- Joins a circuit board to the front plate of a plug-in heater module. Each module has one near the top and one near the bottom, and a rack has four modules: 480 a year.
- Datum: the axis of a pull knob on the front plate, and the plate's back.
- The knob's M3 stud comes through the plate and stands 3.5 mm out of its back.
- The board stands square to the plate. Its near face is 29.4 mm to the left of the axis. Its hole for an M3 screw is 14 mm behind the plate and 13 mm nearer to the module's middle than the knob.
- Room: a deck lies 5 mm beyond the axis, away from the module's middle. A controller begins 24 mm from the axis on the other side. Card guides begin 27.7 mm behind the plate.
- Load: pulling the module off its connector takes up to 90 N, shared by two knobs, 118 mm above and below the module's middle. The connector sits 66.7 mm above the middle, so the upper knob takes 90 × (118 + 66.7) / 236 = 70 N and the lower one 20 N.
- Air at up to 35 °C.

Pull on the knob has to reach the board, so the knob screws straight into this bracket. It is an angle of 2.5 mm DC01, laser cut, folded, tapped and zinc plated.

- **Thickness:** the upper knob pulls with 70 N, 28.15 mm from the leg's middle. Across the two tapped holes the base sees 70 × 28.15 / (16 × 2.5² / 6) = 118 MPa, and DC01 can yield from 140 MPa. A 2 mm sheet would see 70 × 28.4 / (16 × 2² / 6) = 186 MPa and could bend. The 2.5 mm sheet also gives M3 five turns of thread, and the knob's stud still reaches through.
- **One part for top and bottom:** base and leg each have two M3 holes, 13 mm apart. The upper bracket uses one of each pair, the lower bracket the other.
- **Height:** 22 mm, which ends 0.5 mm short of the deck.
- **Leg:** 21 mm deep. It takes the board's screw at 14 mm and stays clear of the card guides.
- **Toe:** the base runs 8 mm past the knob and bears on the plate there, which stops the bracket from tipping.

The part in CadQuery (millimetres):

```python
"""Card bracket: x = 0 on the knob's axis, z = 0 on the plate's back.

y = 0 lies midway between the tapped holes, 6.5 mm from the knob's axis.
"""

import cadquery as cq

THICK_T = 2.5  # 2 could bend under the upper knob's pull
CARD_SCREW_Y = 118
CARD_T = 1.6
CARD_X = -31
CARD_HOLE_Y, CARD_HOLE_Z, CARD_BRACKET = 105, -14, (8, 21, 22)  # the bracket's toe, leg and height

(toe, leg, high), x, span = CARD_BRACKET, CARD_X + CARD_T, CARD_SCREW_Y - CARD_HOLE_Y
inner = (x + THICK_T, 0, -THICK_T)
outer = (x, 0, 0)

# the bend has an inside radius of THICK_T
bracket = (
    cq.Workplane("XZ")
    .polyline([
        (toe, 0),
        (x, 0),
        (x, -leg),
        (x + THICK_T, -leg),
        (x + THICK_T, -THICK_T),
        (toe, -THICK_T),
    ])
    .close()
    .extrude(high / 2, both=True)
    .edges("|Y").edges(cq.selectors.NearestToPointSelector(inner)).fillet(THICK_T)
    .edges("|Y").edges(cq.selectors.NearestToPointSelector(outer)).fillet(2 * THICK_T)
)

bracket = (
    bracket
    .copyWorkplane(cq.Workplane("XY"))
    .pushPoints([(0, -span / 2), (0, span / 2)])
    .hole(3)  # tapped M3, like those in the leg
    .copyWorkplane(cq.Workplane("YZ"))
    .pushPoints([(-span / 2, CARD_HOLE_Z), (span / 2, CARD_HOLE_Z)])
    .hole(3)
)

result = bracket
```
